On a small winding drum, an elastic strip, 10 mm wide and 5 mm thick, is hooked by a hole over a 3 mm pin that stands 4.5 mm out of the 40 mm seat. Something must close the drum's open end and keep the strip on its pin, and students must be able to take it off by hand to change the strip. From the drum's end face inward there are 11.2 mm of seat, then a 47 mm flange, 9.2 mm thick. The end has an octagonal recess, 21.4 mm across flats, with one flat toward the pin and an 8 x 5 mm magnet facing out 9.2 mm down. A notch of 5 mm radius is centred on the seat's edge, 210 degrees anticlockwise from the pin, seen from the open end. The strip may leave to either side, and when fully unwound it pulls outward across the pin. Room air reaches 45 °C, and 400 are needed each year.

The strip comes off only if it lifts 4.5 mm, so the cap carries a guard over it. The guard's inner radius is 25.6 mm, while the strip's outer face lies at 25, which leaves 0.6 mm of lift. It is 4 mm thick and reaches across the seat and half the flange.

It covers 43 degrees to each side of the pin, so one cap serves strips that leave either way. Its end edges are rounded to 1.5 mm, because an unwound strip bends over them.

An octagonal spigot, 21 mm across flats and 9 mm long, stops the cap turning. An octagon could go in eight ways, so a 4.2 mm peg enters the notch and allows only the one with the guard over the pin. A magnet in the spigot meets the drum's magnet and holds the cap without tools.

It is printed in PLA on its flat face, a 50 mm disc 3 mm thick that widens under the guard, with spigot and guard upward.

The part in build123d (millimetres):

```python
"""Drum cap. From its inner face at z = 0. The guard, on x, lies over the strip (LEG) and keeps it on its pin."""

import math
from build123d import *

UP = (Align.CENTER, Align.CENTER, Align.MIN)
DOWN = (Align.CENTER, Align.CENTER, Align.MAX)
PLAY = 0.2
LEAD_IN = 0.6
MAGNET_D, MAGNET_H = 8, 5  # hold the drum caps
SEAT_D = 40
FLANGE_H = 9.2
CHANNEL, GUARD_GAP = 11.2, 0.6  # wrapped on the seat, the widest strip swells to 10.9 and its edges lift 0.3
SPIGOT_AF = 21
SPIGOT_H = 9
CAP_D, CAP_T, CAP_HOLE = 50, 3, 5
GUARD_T = 4
GUARD_HALF = 43
GUARD_EDGE = 1.5
SCALLOP_ANGLE = 210
PEG_D, PEG_H, PEG_R = 4.2, 3, 17.5
LEG_T = 5


def polar(radius, angle):
    return radius * math.cos(math.radians(angle)), radius * math.sin(math.radians(angle))


inner_r = SEAT_D / 2 + LEG_T + GUARD_GAP
with BuildPart() as part:
    with BuildSketch():
        Circle(inner_r + GUARD_T)
        Polygon((0, 0), *[polar(CAP_D, k * GUARD_HALF) for k in (-1, 0, 1)], align=None, mode=Mode.INTERSECT)
        Circle(CAP_D / 2)
    extrude(amount=CAP_T)
    chamfer(part.faces().sort_by(Axis.Z)[-1].edges().filter_by(GeomType.CIRCLE), LEAD_IN)
    with BuildSketch() as guard:
        Circle(inner_r + GUARD_T)
        Circle(inner_r, mode=Mode.SUBTRACT)
        Polygon((0, 0), *[polar(CAP_D, k * GUARD_HALF) for k in (-1, 0, 1)], align=None, mode=Mode.INTERSECT)
        fillet([v for v in guard.vertices() if abs(v.Y) > 1], GUARD_EDGE)  # the strip bends over these edges
    extrude(amount=-CHANNEL - FLANGE_H / 2)
    chamfer(part.edges().group_by(Axis.Z)[0], LEAD_IN)
    with BuildSketch():
        RegularPolygon(SPIGOT_AF / 2, 8, major_radius=False, rotation=22.5)
    extrude(amount=-SPIGOT_H)
    with Locations(polar(PEG_R, SCALLOP_ANGLE)):  # goes only into the drum's notch (SCALLOP), so the cap seats only with its guard over the pin
        Cylinder(PEG_D / 2, PEG_H, align=DOWN)
    chamfer([e for e in part.edges() if any(math.isclose(e.center().Z, -h) for h in (SPIGOT_H, PEG_H)) and e.center().X < SPIGOT_AF / 2 + 1], LEAD_IN)
    with Locations((0, 0, -SPIGOT_H)):
        Cylinder(MAGNET_D / 2 + 0.1, MAGNET_H - PLAY, align=UP, mode=Mode.SUBTRACT)
    Cylinder(CAP_HOLE / 2, CAP_D, mode=Mode.SUBTRACT)

result = part.part
```
